- Chassis of a 1.1 kg teaching rover that must look like cloudy ice: density at most 20% above ice, no threads, no dedicated tooling.
- Datum: floor under the axle's middle; x along the axle, y rearward, z up (mm).
- Two motor housings on the axle (y 0, z 38.1) reach in to x ±24 and are cast in with resin. Inner flange: 29.7 over its corners, with a key 5.7 wide reaching 17 above the axis. Two 1.4 leads rise at x ±31 and run out sideways.
- Bonded ball, 40.0 to 40.6 across, centre (0, -66, 20).
- Two bracket feet, 25 wide, bottoms at z 62, at y -47 to -44.6 and 20.6 to 23. Inward barbs: 19 wide, 1.7 deep, 3.7 high. Feet spread outward to release.
- Electronics above z 70.6; wheels' inner faces at x ±73.3.
- Each wheel pushes up 44 N at x ±86.
- Tipping nose-up about the axle, it must land before 48°.
- 5 a year.

Cloudy polystyrene is 15% denser than ice. At five a year a mould would not pay, so the body is cut from a block: 134 long, 102 wide and 54 high, with its underside at z 16.

Each housing gets a flat-bottomed 30 mm pocket, 27 deep. The flange's corners centre in it with under 0.2 mm to spare, and 7.1 mm of body remains below, less at the rounded edge. A 6 mm groove above the pocket takes the key and leads the wires out.

The ball's seat is 40.7 across, so the largest ball enters and bears on the crown.

The bracket's slots are 4.5 wide, which leaves 2 mm behind each foot to spread. A 1.9 mm undercut in the inner wall takes the barb, and a wider entry at mid-slot lets its cutter down. The barb holds on the ledge either side of that entry.

The tail ends at y 44, so a tipping rover lands at 28°.

The model, in build123d:

```python
"""Ice body."""

import math
from build123d import *

WHEEL_D = 76.2
TRACK = 172  # between the wheels' mid-planes
AXLE_Z = WHEEL_D / 2
POCKET_D = 30  # one flat-bottomed bit bores both pockets
BODY_W, BODY_FRONT = 102, -90
BODY_REAR = 44  # when the drives lift the nose, the tail lands at 28 degrees, well short of the balance point
BODY_BOTTOM, BODY_TOP = 16, 70
FRONT_R, REAR_R, TOP_R, BOTTOM_R = 16, 28, 12, 6
BELLY_Y, BELLY_R = -18, 240  # from here the underside sweeps up to the nose
BACK_Y, BACK_R = 12, 40  # from here the top falls to the tail
BALL_D = 40
BALL_Y = -66
SEAT_D = BALL_D + 0.7
SEAT_Z = BALL_D + 0.05 - SEAT_D / 2  # the ball bears on the seat's crown
GROOVE_W, GROOVE_UP = 6, 18  # the motor leads' way, above each pocket
SLOT_L, SLOT_W, SLOT_R, SLOT_DEPTH = 26, 4.5, 1.6, 8  # for the bracket's tongues, with room for them to spread
CATCH_L, CATCH_W, CATCH_H, CATCH_DEPTH = 25, 7, 4, 1.9  # undercuts each slot's inner wall for a tongue's barb
ENTRY_L, ENTRY_W = 7.5, 7.3  # lets the undercut's cutter down
OVERHANG = 6  # of the wheel's mid-plane beyond the gearbox, so that the load falls on the middle of the shaft's flat
MOTOR_X = TRACK / 2 - OVERHANG  # the gearbox's face and the sheath's mouth
SHEATH_L = 56
MOTOR_POCKET = BODY_W / 2 - MOTOR_X + SHEATH_L
BOARD_Y = -12
DECK_L = 70
FOOT_T = 2.4  # of each tongue under the board
FOOT_IN = DECK_L / 2 - FOOT_T  # a foot's inner face, from the middle between the feet
SLOT_IN = FOOT_IN - 0.1  # and its slot's inner wall
UP = (Align.CENTER, Align.CENTER, Align.MIN)
DOWN = (Align.CENTER, Align.CENTER, Align.MAX)


def drive_plane(side):
    """At a gearbox's face: z runs outward along the axle, y is up. side is 1 for the left, -1 for the right."""
    return Plane((side * MOTOR_X, 0, AXLE_Z), x_dir=(0, side, 0), z_dir=(side, 0, 0))


def belly_z(y):
    return BODY_BOTTOM + BELLY_R - math.sqrt(BELLY_R**2 - min(y - BELLY_Y, 0) ** 2)


def back_z(y):
    return BODY_TOP - BACK_R + math.sqrt(BACK_R**2 - max(y - BACK_Y, 0) ** 2)


def pocket_outline():
    """A motor pocket with the groove for its leads."""
    with BuildSketch() as outline:
        Circle(POCKET_D / 2)
        with Locations((0, GROOVE_UP / 2)):
            SlotCenterToCenter(GROOVE_UP, GROOVE_W, rotation=90)
    return outline.sketch


with BuildPart() as body:
    with BuildSketch(Plane.XY.offset(BODY_BOTTOM)) as plan:
        with Locations((0, (BODY_FRONT + BODY_REAR) / 2)):
            Rectangle(BODY_W, BODY_REAR - BODY_FRONT)
        fillet(plan.vertices().group_by(Axis.Y)[0], FRONT_R)
        fillet(plan.vertices().group_by(Axis.Y)[-1], REAR_R)
    extrude(amount=BODY_TOP - BODY_BOTTOM)
    with BuildSketch(Plane.YZ):
        with BuildLine():
            nose = BODY_FRONT - 1
            TangentArc((BELLY_Y, BODY_BOTTOM), (nose, belly_z(nose)), tangent=(-1, 0))
            Polyline((nose, belly_z(nose)), (nose, 0), (BELLY_Y, 0), (BELLY_Y, BODY_BOTTOM))
        make_face()
    extrude(amount=BODY_W, both=True, mode=Mode.SUBTRACT)
    with BuildSketch(Plane.YZ):
        with BuildLine():
            tail = BODY_REAR + 1
            TangentArc((BACK_Y, BODY_TOP), (tail, back_z(tail)), tangent=(1, 0))
            Polyline((tail, back_z(tail)), (tail, BODY_TOP + 1), (BACK_Y, BODY_TOP + 1), (BACK_Y, BODY_TOP))
        make_face()
    extrude(amount=BODY_W, both=True, mode=Mode.SUBTRACT)
    fillet([e for e in body.edges() if e.bounding_box().max.Z < AXLE_Z and e.length < BODY_W - 1], BOTTOM_R)
    fillet([e for e in body.edges() if e.bounding_box().min.Z > AXLE_Z and e.length < BODY_W - 1], TOP_R)
    with Locations((0, BALL_Y, SEAT_Z)):  # the ball's seat
        Sphere(SEAT_D / 2, arc_size1=0, align=UP, mode=Mode.SUBTRACT)
        Cylinder(SEAT_D / 2, BALL_D / 2, align=DOWN, mode=Mode.SUBTRACT)
    for side in (1, -1):
        mouth = drive_plane(side).offset(BODY_W / 2 - MOTOR_X)
        extrude(mouth * pocket_outline(), amount=-MOTOR_POCKET, mode=Mode.SUBTRACT)
    floor = Plane((0, BOARD_Y, BODY_TOP - SLOT_DEPTH))
    with BuildSketch(floor):  # the tongues' slots
        with GridLocations(1, 2 * SLOT_IN + SLOT_W, 1, 2):
            RectangleRounded(SLOT_L, SLOT_W, SLOT_R)
        with GridLocations(1, 2 * (SLOT_IN + SLOT_W) - ENTRY_W, 1, 2):
            RectangleRounded(ENTRY_L, ENTRY_W, SLOT_R)
    extrude(amount=SLOT_DEPTH, mode=Mode.SUBTRACT)
    with BuildSketch(floor):
        with GridLocations(1, 2 * (SLOT_IN - CATCH_DEPTH) + CATCH_W, 1, 2):
            SlotOverall(CATCH_L, CATCH_W)
    extrude(amount=CATCH_H, mode=Mode.SUBTRACT)

result = body.part
```
